Each end of a robot arm's shoulder travel needs a sacrificial buffer. It sits on a cast stop block, in a bored hole of 8 mm, 10.5 deep and square to the face, with at least 13 mm of face around the hole's centre. A lug on the arm arrives parallel to that face, and must first touch when it is 48 mm away. A rubber disc, 19 across and 3 thick, will be glued to the buffer's end for slow overruns.

In a full-speed crash one buffer takes about 1,600 J, and the force on the castings must stay under 100 kN. It is then thrown away and replaced by hand tools. Two per machine, 600 a year.

The force limit asks for something that yields steadily, so I crush soft metal. 1050-H14 aluminium flows at about 125 MPa and doesn't shatter.

The lug's distance less the pad would leave a length of 45. With a diameter of 22 the area is 380 mm², so crushing starts at 47 kN. After 22 mm such a plug is half as long and twice the area, and the force is near 93 kN. The mean of about 65 kN over 22 mm takes roughly 1.4 kJ; the pad is under 1 cm³ of rubber and takes little of the rest, so the plug crushes on. At 1,600 J it has gone 23.7 mm and the force is just over 100 kN. Friction at the ends, with a coefficient of 0.2, lifts that to about 105 kN.

That misses the force limit by some 5 kN, and another diameter hardly helps. So the plug is 55 long, and I ask the arm's designer to set the lug's flanks back by 10, so that they first touch 58 mm away, at the same arm angle. The two belong together: a lug that isn't set back would meet this plug 10 mm, or about 3 degrees, too soon.

The longer plug's 20,900 mm³ at 125 MPa make 2,610 J, and 2,610 x ln(55 / 29.8) is 1,600 J, so the same crash leaves it 29.8 long. The force is then 2,610 J / 29.8 mm, or 88 kN. Friction lifts that to about 91 kN, which a crush test has to confirm. At two and a half diameters long, it should squash rather than buckle.

A spigot of 8.03, 8 long, presses into the hole and leaves 2.5 free at the bottom. The plug is turned and parted from bar in one go, with 0.5 chamfers. It has no thread, as the load only pushes it onto its seat.

The model, in build123d:

```python
"""Shoulder plug."""

import math
from functools import cache
from typing import NamedTuple
from build123d import *

FLOOR = Location()
DRAFT = 1.5
LEAD, SEAL_LEAD = 0.5, 15  # a lead-in chamfer, and the angle of one that a seal's lip passes over
PRESS = 0.03
DRILL_POINT, TWIST_POINT = 140, 118  # on the machines, and in a jig
PITCH = {3: 0.5, 4: 0.7, 5: 0.8, 6: 1, 8: 1.25, 10: 1.5, 12: 1.75, 16: 2, 20: 1.5}  # M20 is a cable gland's
TAP_DRILL = {3: 2.5, 4: 3.3, 5: 4.2, 6: 5, 8: 6.8, 10: 8.5, 12: 10.2, 16: 14, 20: 18.5}
CLEARANCE = {3: 3.4, 4: 4.5, 5: 5.5, 6: 6.6, 8: 9, 10: 11, 12: 13.5, 16: 17.5}
COUNTERBORE = {4: 8, 5: 10, 6: 11, 8: 14, 10: 18, 12: 19}
WAYS = {"+X": (1, 0, 0), "-X": (-1, 0, 0), "+Y": (0, 1, 0), "-Y": (0, -1, 0), "+Z": (0, 0, 1), "-Z": (0, 0, -1)}
CENTRE = (0, 0)


def point(side, level, spot=CENTRE):
    """A point from its level along an axis and its two other coordinates, in x, y, z order."""
    k = "XYZ".index(side[-1])
    return [*spot[:k], level, *spot[k:]]


def on(side, level, spot=CENTRE, turn=0):
    """The place at that point whose z looks along side."""
    across = WAYS["+Y" if side[1] == "X" else "+X"]
    return Plane(point(side, level, spot), x_dir=across, z_dir=WAYS[side]).location * Rot(0, 0, turn)


def polar(r, angle, about=CENTRE):
    return about[0] + r * math.cos(math.radians(angle)), about[1] + r * math.sin(math.radians(angle))


def rectangle(us, vs, r=0):
    return [(us[0], vs[0], r), (us[1], vs[0], r), (us[1], vs[1], r), (us[0], vs[1], r)]


def swung(corners, angle, about=CENTRE):
    """Corners turned by an angle, about a spot that was their origin."""
    return [(*polar(math.hypot(u, v), angle + math.degrees(math.atan2(v, u)), about), *r) for u, v, *r in corners]


def outline(corners, axis="Z", level=0):
    """A sketch across the axis through corners (u, v) or (u, v, radius)."""
    spots = [Vector(*point(axis, level, c[:2])) for c in corners]
    ends, edges = [], []
    for k, (corner, here) in enumerate(zip(corners, spots)):
        radius = corner[2] if len(corner) > 2 else 0
        back, ahead = ((spots[(k + n) % len(spots)] - here).normalized() for n in (-1, 1))
        half = math.radians(back.get_angle(ahead)) / 2
        run = radius / math.tan(half) if radius else 0
        ends.append((here + back * run, here + ahead * run))
        if radius:
            crown = here + (back + ahead).normalized() * (radius / math.sin(half) - radius)
            edges.append(Edge.make_three_point_arc(ends[-1][0], crown, ends[-1][1]))
    edges += [Edge.make_line(a[1], b[0]) for a, b in zip(ends, ends[1:] + ends[:1]) if (a[1] - b[0]).length > 1e-6]
    return Face(Wire.combine(edges)[0])


def prism(sketch, axis, start, end, draft=0, mode=Mode.ADD):
    """Extrudes corners, or a sketch that lies at start, to end; it narrows by the draft."""
    face = outline(sketch, axis, start) if isinstance(sketch, list) else sketch.faces()[0]
    way = Vector(WAYS[("+" if end > start else "-") + axis])
    extrude(face if face.normal_at().dot(way) > 0 else -face, abs(end - start), taper=draft, mode=mode)


def revolved(corners, axis="Z", spot=CENTRE, mode=Mode.ADD):
    """Revolves corners (r, level) about the axis through spot."""
    place = on("+" + axis, 0, spot)
    revolve(outline(corners, "Y").moved(place), Axis(place.position, WAYS["+" + axis]), mode=mode)


def disc(d, axis, start, end, spot=CENTRE, bore=0, mode=Mode.ADD):
    revolved(rectangle((bore / 2, d / 2), (start, end)), axis, spot, mode)


class Cut(NamedTuple):
    """A machined feature, made from the side that it is open to."""

    kind: str
    side: str
    level: float  # the mouth of a hole, or the floor of a face
    spots: list
    d: float
    depth: float  # below a hole's mouth, or of the metal over a face
    inner: float = 0  # the cored hole in a bore or face
    spigot: float = 0  # the diameter that a face leaves standing
    sunk: float = 0  # depth of a counterbore
    lead: float = 0  # chamfer at a bore's mouth
    through: bool = False
    rim: list = None

    def below(self, depth):
        return self.level - depth * sum(WAYS[self.side])


def bored(side, level, d, depth, spots=(CENTRE,), inner=0, lead=LEAD):
    return Cut("bore", side, level, spots, d, depth, inner, lead=lead)


PORT_PITCH = {10: 1, 14: 1.5}
PORT_DEPTH = 12


def pilot_hole(cut):
    """Diameter and full depth of the drill that goes before a tap or reamer."""
    if cut.kind == "port":
        return cut.d - PORT_PITCH[cut.d], cut.depth
    if cut.kind == "tap":
        return TAP_DRILL[cut.d], cut.depth + (0 if cut.through else 3 * PITCH[cut.d])
    return cut.d - 0.2, cut.depth + (0 if cut.through else 1.5)


def cavity(cut):
    """The section (r, z) of what a round feature takes away; z = 0 is its level."""
    r, depth = cut.d / 2, cut.depth
    if cut.kind == "face":
        return rectangle((cut.spigot / 2, r), (0, depth))
    if cut.kind == "bore" and cut.lead:
        return [(0, 0), (r + cut.lead, 0), (r, -cut.lead), (r, -depth), (0, -depth)]
    if cut.kind == "clear":
        r = CLEARANCE[cut.d] / 2
        head = [(COUNTERBORE[cut.d] / 2, 0), (COUNTERBORE[cut.d] / 2, -cut.sunk)] if cut.sunk else []
        return [(0, 0), *head, (r, -cut.sunk), (r, -depth), (0, -depth)]
    if cut.kind == "port" or cut.kind in ("tap", "ream") and not cut.through:
        d, end = pilot_hole(cut)
        depth = PORT_DEPTH if cut.kind == "port" else depth
        tip = 0 if cut.through else d / 2 / math.tan(math.radians((TWIST_POINT if cut.kind == "port" else DRILL_POINT) / 2))
        return [(0, 0), (r, 0), (r, -depth), (d / 2, -depth), (d / 2, -end), (0, -end - tip)]
    return rectangle((0, r), (-depth, 0))


def machine(cuts, frame=FLOOR):
    """Takes the features out of the part, one after the other; holes may lie in a frame of their own."""
    for cut in cuts:
        if cut.rim:
            prism(cut.rim, cut.side[1], cut.level, cut.below(-cut.depth), mode=Mode.SUBTRACT)
        else:
            tool = Solid.revolve(outline(cavity(cut), "Y"), 360, Axis.Z)
            with Locations(*[frame * on(cut.side, cut.level, spot) for spot in cut.spots]):
                add(tool, mode=Mode.SUBTRACT)


class Turned(NamedTuple):
    """A piece turned about z: rows of (diameter, where it ends), outside and inside, and grooves (diameter, from, to).
    ramp: a row whose end runs down to a diameter at a seal's lead-in angle."""

    start: float
    outside: list
    inside: list = ()
    grooves: list = ()
    ramp: tuple = (None, 0)

    @property
    def end(self):
        return self.outside[-1][1]

    def contour(self, inside=False):
        """Corners (r, z) along the outside or the bore, with a lead-in on every edge."""
        rows, out = (self.inside, -1) if inside else (self.outside, 1)
        if not rows:
            return [(0, self.start), (0, self.end)]
        corners = []
        for k, (d, end) in enumerate(rows):
            start = rows[k - 1][1] if k else self.start
            drops = [out * (d - rows[n][0]) / 2 if 0 <= n < len(rows) else 2 * LEAD for n in (k - 1, k + 1)]
            a, b = (min(LEAD, (end - start) / 3) if drop > 1.5 * LEAD else 0 for drop in drops)
            r, run = d / 2, b
            if k == self.ramp[0] and not inside:
                b = r - self.ramp[1] / 2
                run = b / math.tan(math.radians(SEAL_LEAD))
            corners += [(r - out * a, start)] + [(r, start + a)] * bool(a) + [(r, end - run)] * bool(b) + [(r - out * b, end)]
        return corners


def turn(piece):
    revolved(piece.contour() + piece.contour(inside=True)[::-1])
    for d, start, end in piece.grooves:
        disc(d + 10, "Z", start, end, bore=d, mode=Mode.SUBTRACT)


def turned_piece(piece, cuts=()):
    with BuildPart() as part:
        turn(piece)
        machine(cuts)
    return part.part


CRUSH_PAD, CRUSH_SEAT = 3, bored("+Z", 0, 8, 10.5, lead=0)


class Plug(NamedTuple):
    d: float
    length: float
    r: float  # from the joint's axis
    y: float

    @property
    def reach(self):
        return self.length + CRUSH_PAD

    @property
    def turned(self):
        return Turned(2.5 - CRUSH_SEAT.depth, [(CRUSH_SEAT.d + PRESS, 0), (self.d, self.length)])

    def seat(self, axis, angle, hand, parting, back=0):
        """Its place on a face that is drafted from y = parting, back from the radius at that angle; it looks anticlockwise (1) or clockwise (-1)."""
        slope = math.tan(math.radians(DRAFT))
        (x, z), (u, v) = swung([(self.r, -hand * (back + slope * (self.y - parting)))], angle, axis)[0], polar(hand, angle + 90)
        return Plane((x, self.y, z), z_dir=(u, slope, v)).location


SHOULDER_PLUG = Plug(22, 55, 181, 71)  # at 45 long, a crash would pass 100 kN; the lug first touches at 58


@cache
def make_shoulder_plug():
    return turned_piece(SHOULDER_PLUG.turned)


result = make_shoulder_plug()
```
